The frame rises 60 mm and carries a robot's turntable with a 600 kg rack. Datum: turntable axis, ring seat at z 0; x forward.

- Slewing ring: inner race 296 to 340 mm, eight M8 and two 8 mm dowels on a 316 mm circle. The dowels' spacing scatters by 0.4 mm. Keep the middle open for a camera; its tray takes four M4 on 282 mm.
- Guide posts: 16 mm spigots, M8, at (85, ±170) and (-185, ±137), shoulders at z -25.
- Lift links: 20 mm shafts along y at x ±125, z -46.4; links centred at y ±91, clear up to ±100.4; up to 6.0 kN each. A keeper plate on the lug's outer face holds each shaft, with two M5 screws 11 mm to either side of the shaft's axis and 14 mm above it.
- Turntable gearmotor, from below: axis (208.4, 97.2), 50 mm pilot, four M6 on 70 mm, face at z -25.
- Gear guard: four M4 posts at (-171, ±127), (169, 120), (200, 52).
- 1,500 a year.

Ring seat, post bosses, link lugs and motor ear lie at three heights round an open middle. One A356 sand casting joins them, and the faces that mate are milled.

The body is a flat ring, 268 to 384 mm across and 19 mm thick, with the ring's seat 1 mm proud so that it can be faced alone. Arms reach the four posts, and a wider ear holds the gearmotor.

The lugs are 20 mm thick, from y 100.4 to 120.4. The links push 155 mm from the axis, under the slewing ring's inner race, so the rack's weight goes down with little bending in the ring. Each shaft overhangs its lug, with the load 19 mm from the lug's middle. The edge pressure is 6,000 / (20 × 20) × (1 + 6 × 19 / 20) = 100 MPa, which aged A356 carries.

One dowel has a round hole. The other has a slot, 10 x 8.04 mm, that points at the first and takes up the scatter. Its flanks face roughly towards the pinion, so the dowels still set the gear mesh.

CAD program (build123d, mm):

```python
"""Lift frame, drawn where it lies in the robot with the lift down: z counts from the floor, so the ring's seat (the brief's z 0) is at z 200."""

import math
from collections import namedtuple
from functools import cache
from build123d import *

Holes = namedtuple("Holes", "plane spots d depth how through counterbore countersink", defaults=("drill", True, None, 0))
PITCH = {3: 0.5, 4: 0.7, 5: 0.8, 6: 1, 8: 1.25, 10: 1.5, 12: 1.75}  # ISO 261 coarse
TAP_DRILL = {3: 2.5, 4: 3.3, 5: 4.2, 6: 5, 8: 6.8, 10: 8.5, 12: 10.2}
CLEAR = {3: 3.4, 4: 4.5, 5: 5.5, 6: 6.6, 8: 9, 10: 11}  # ISO 273 medium
LEAD_IN = 0.5
UNDER = (Align.CENTER, Align.CENTER, Align.MAX)
SIDES = (1, -1)


def tan(angle):
    return math.tan(math.radians(angle))


def polar(radius, angle, centre=(0, 0)):
    return (centre[0] + radius * math.cos(math.radians(angle)), centre[1] + radius * math.sin(math.radians(angle)))


def heading(a, b):
    return math.degrees(math.atan2(b[1] - a[1], b[0] - a[0]))


def bolt_circle(diameter, count, start=0, centre=(0, 0)):
    return [polar(diameter / 2, start + 360 * k / count, centre) for k in range(count)]


def both(*spots):
    return [(x, s * y) for x, y in spots for s in SIDES]


def level(z):
    return Plane.XY.offset(z)


def underside(z):
    return Plane((0, 0, z), x_dir=(1, 0, 0), z_dir=(0, 0, -1))


def flipped(spots):
    return [(x, -y) for x, y in spots]


BODY_PLAN = (455, 318, 580, 85)
HALF_L, HALF_W, END_R, CORNER_R = BODY_PLAN
STOCK = 3
DRAFT = 2
DOWEL_D = 8
DOWEL_SLOT = (10, 8.04)  # length and width; it takes up the scatter between two dowels
PIN_D = 20
BUSH_L = 16.5
BUSH_WALL = 1.5
PIVOT_Z = 75
PLATE_T = 20
SEAT_R = 20
SHAFT_X = (65, -185)
BELL_SEAT = 56
FACING = 1.5
BELL_Y = BELL_SEAT + PLATE_T - FACING
LIFT_ARM = 75
LINK_L = 80
LINK_REACH = 60
COLLAR_L = 7.5
LINK_TOP = (LINK_REACH, math.sqrt(LINK_L**2 - (LIFT_ARM - LINK_REACH) ** 2))
HEAD_SINK = 8.5
FRAME_Z, FRAME_TOP, FRAME_LOW, FRAME_PAD, FRAME_IN, FRAME_OUT = 200, 199, 180, 175, 134, 192
LUG_X, LUG_Z, LUG_Y = [x + LINK_REACH for x in SHAFT_X], PIVOT_Z + LINK_TOP[1], BELL_Y + COLLAR_L + BUSH_L + BUSH_WALL + 0.4
KEEPER_SCREWS = [(-11, 14), (11, 14)]
TOWERS = both((85, 170), (-185, 137))
POST_SPIGOT = (16, 6)
MODULE = 2.5
RING_TEETH = 156
PINION_TEETH = 28
PINION_ANGLE = 25
PINION_AT = polar(MODULE * (RING_TEETH + PINION_TEETH) / 2, PINION_ANGLE)
RING_RACE = 340
INNER_SCREWS = bolt_circle(316, 8)
INNER_PINS = bolt_circle(316, 2, 112.5)
RACE_PIN_OUT = 10
TURN_PILOT = 50
TURN_SCREWS = bolt_circle(70, 4, 45)
TURN_EAR_R = 46
CAMERA_TRAY_SCREWS = bolt_circle(282, 4)
GUARD_SEAT = FRAME_TOP - 0.5
GUARD_POSTS = [polar(213, heading((0, 0), tower)) for tower in TOWERS[2:]] + [polar(207, PINION_ANGLE + s * 10.5) for s in SIDES]


def about(centre, spots):
    return [(centre[0] + x, centre[1] + y) for x, y in spots]


def turned(*profile):
    """A solid of revolution about z through the points (radius, z)."""
    with BuildPart() as part:
        with BuildSketch(Plane.XZ):
            Polygon(*profile, align=None)
        revolve(axis=Axis.Z)
    return part.part


def hole_form(h):
    r, bottom = h.d / 2, -h.depth - h.through
    if h.counterbore:
        mouth = [(h.counterbore[0] / 2, 0), (h.counterbore[0] / 2, -h.counterbore[1]), (r, -h.counterbore[1])]
    elif h.countersink or h.how == "ream":
        wide = h.countersink / 2 or r + LEAD_IN
        mouth = [(wide, 0), (r, r - wide)]
    else:
        mouth = [(r, 0)]
    end = [(r, bottom), (0, bottom)]
    if not h.through and h.how in ("tap", "ream"):
        core, deep = (TAP_DRILL[h.d] / 2, bottom - 3 * PITCH[h.d]) if h.how == "tap" else (r - 0.1, bottom - 1)
        end = [(r, bottom), (core, bottom), (core, deep), (0, deep - core * tan(20))]
    return turned((0, 0), *mouth, *end)


def drill(*sets):
    for h in sets:
        form = hole_form(h)
        add([h.plane * Pos(*spot) * form for spot in h.spots], mode=Mode.SUBTRACT)


def block(x, y, z, mode=Mode.ADD):
    """A box between two values on each axis."""
    add(Solid.make_box(abs(x[1] - x[0]), abs(y[1] - y[0]), abs(z[1] - z[0]), Plane((min(x), min(y), min(z)))), mode=mode)


def outline(*points):
    """A polygon, counter-clockwise; a third number rounds that corner."""
    with BuildSketch() as sketch:
        Polygon(*[p[:2] for p in points], align=None)
        for x, y, radius in (p for p in points if len(p) > 2):
            fillet(sketch.vertices().sort_by_distance((x, y, 0))[0], radius)
    return sketch.sketch


def prism(sketch, plane, amount, taper=0, both=False):
    """A sketch extruded from a plane; with taper it narrows as it goes."""
    with BuildPart() as rising:
        with BuildSketch():
            add(sketch)
        extrude(amount=abs(amount), taper=taper, both=both)
    with BuildPart() as part:
        add(plane * (rising.part if amount > 0 else rising.part.mirror(Plane.XY)))
    return part.part


def rounded(size, radius, centre=(0, 0)):
    with BuildSketch() as sketch:
        with Locations(centre):
            RectangleRounded(*size, radius)
    return sketch.sketch


def slot_plan(pins, grow=0):
    """The slot for the second of two dowels points at the first."""
    with BuildSketch() as sketch:
        with Locations(pins[1]):
            SlotOverall(*[v + 2 * grow for v in DOWEL_SLOT], rotation=heading(*pins))
    return sketch.sketch


def dowel_slot(pins, z, depth):
    add(prism(slot_plan(pins), level(z), -depth), mode=Mode.SUBTRACT)
    add(prism(slot_plan(pins, LEAD_IN), level(z), -2 * LEAD_IN, taper=45), mode=Mode.SUBTRACT)


def across(*points):
    """A side view (x, z), drawn right through the robot."""
    return prism(outline(*points), Plane.XZ, HALF_W + 20, both=True)


FAR = HALF_L + 30


def frame_plan(ring, post, ear, grow=0, faired=False):
    """A ring with an arm to each guide post and an ear for the turntable drive; faired, it has no hollow that faces the middle of the robot's length."""
    with BuildSketch() as sketch:
        Circle(ring + grow)
        for (x, y), radius in [(spot, post) for spot in TOWERS] + [(PINION_AT, ear)]:
            SlotCenterPoint((x / 2, y / 2), (x, y), 2 * (radius + grow))
            if faired:
                with Locations((x / 2, y)):
                    Rectangle(abs(x), 2 * (radius + grow))
        fillet([v for v in sketch.vertices() if abs(math.hypot(v.X, v.Y) - ring - grow) < 0.01 and abs(v.Y) > 1], 12 - grow)
    return sketch.sketch


SMALL_STOCK = 2
FRAME_T, FRAME_SLOT_DEPTH = FRAME_Z - FRAME_PAD, RACE_PIN_OUT + 1
FRAME_BOSSES = [(spot, 18) for spot in TOWERS] + [(PINION_AT, TURN_EAR_R - 4)]
FRAME_TOP_HOLES = [
    Holes(level(FRAME_Z), INNER_SCREWS, 8, 24, "tap", False),
    Holes(level(FRAME_Z), INNER_PINS[:1], DOWEL_D, FRAME_Z - FRAME_LOW, "ream"),
    Holes(level(FRAME_Z), CAMERA_TRAY_SCREWS, 4, 10, "tap", False),
    Holes(level(FRAME_Z), GUARD_POSTS, 4, 12, "tap", False, (10, FRAME_Z - GUARD_SEAT)),
    Holes(level(FRAME_Z), TOWERS, CLEAR[8], FRAME_T, counterbore=(14, HEAD_SINK)),
    Holes(level(FRAME_Z), about(PINION_AT, TURN_SCREWS), CLEAR[6], FRAME_T, counterbore=(11, HEAD_SINK)),
    Holes(level(FRAME_Z), [PINION_AT], TURN_PILOT, FRAME_T, "ream"),
]
TOOLING_HOLES = Holes(underside(FRAME_LOW), bolt_circle(364, 4), CLEAR[6], FRAME_TOP - FRAME_LOW)
POST_SEATS = Holes(underside(FRAME_PAD), flipped(TOWERS), *POST_SPIGOT, "cut", False)
LUG_HOLES = [Holes(Plane((0, s * (LUG_Y + PLATE_T), LUG_Z), x_dir=(1, 0, 0), z_dir=(0, s, 0)), [(x, 0) for x in LUG_X], PIN_D, PLATE_T, "ream") for s in SIDES]
LUG_HOLES += [Holes(h.plane, [(x + u, -s * v) for x in LUG_X for u, v in KEEPER_SCREWS], 5, PLATE_T, "tap") for s, h in zip(SIDES, LUG_HOLES)]
LUG_W, GATE_FLAT = 44, FRAME_OUT - 2.5


@cache
def lift_frame_casting():
    top = FRAME_TOP
    with BuildPart() as lug:
        add(prism(rounded((LUG_W + 2, PLATE_T + 7), 4), level(FRAME_LOW), LUG_Z - SEAT_R - FRAME_LOW, taper=DRAFT))
        add(across((-LUG_W, LUG_Z + 14), (-10, LUG_Z - SEAT_R), (10, LUG_Z - SEAT_R), (LUG_W, LUG_Z + 14), (LUG_W, top), (-LUG_W, top)), mode=Mode.INTERSECT)
    with BuildPart() as casting:
        add(prism(frame_plan(FRAME_OUT, 22, TURN_EAR_R), level(top), FRAME_LOW - top, taper=DRAFT))
        with Locations(*both(*[(x, LUG_Y + PLATE_T / 2) for x in LUG_X])):
            add(lug.part)
            add(prism(rounded((LUG_W + 6, PLATE_T + 11), 6), level(top), FRAME_LOW - top, taper=DRAFT))
        for spot, radius in FRAME_BOSSES:
            with Locations((*spot, FRAME_LOW)):
                Cone(radius, radius + 2, FRAME_LOW - FRAME_PAD + SMALL_STOCK, align=UNDER)
        with Locations((0, 0, top)):
            Cone(FRAME_IN + 1, FRAME_IN, top - FRAME_LOW, align=UNDER, mode=Mode.SUBTRACT)
        add(turned((FRAME_IN, top), (RING_RACE / 2 + 1, top), (RING_RACE / 2, FRAME_Z + STOCK), (FRAME_IN + 1, FRAME_Z + STOCK)))  # seat of the slewing ring
    return casting.part


with BuildPart() as frame:
    add(lift_frame_casting())
    split(bisect_by=level(FRAME_Z), keep=Keep.BOTTOM)
    block((-FAR, FAR), (GATE_FLAT, FAR), (0, FRAME_Z), Mode.SUBTRACT)
    for spot, radius in FRAME_BOSSES:
        with Locations((*spot, FRAME_PAD)):
            Cylinder(radius + 2, STOCK, align=UNDER, mode=Mode.SUBTRACT)
    for x in LUG_X:
        for y in (LUG_Y - 5, LUG_Y + PLATE_T, -LUG_Y, -LUG_Y - PLATE_T - 5):
            block((x - 0.6 * LUG_W, x + 0.6 * LUG_W), (y, y + 5), (0, FRAME_PAD), Mode.SUBTRACT)  # the lugs' cheeks
    drill(*FRAME_TOP_HOLES, POST_SEATS, TOOLING_HOLES, *LUG_HOLES)
    dowel_slot(INNER_PINS, FRAME_Z, FRAME_SLOT_DEPTH)  # its flanks face the pinion, so both dowels set the mesh

result = frame.part
```
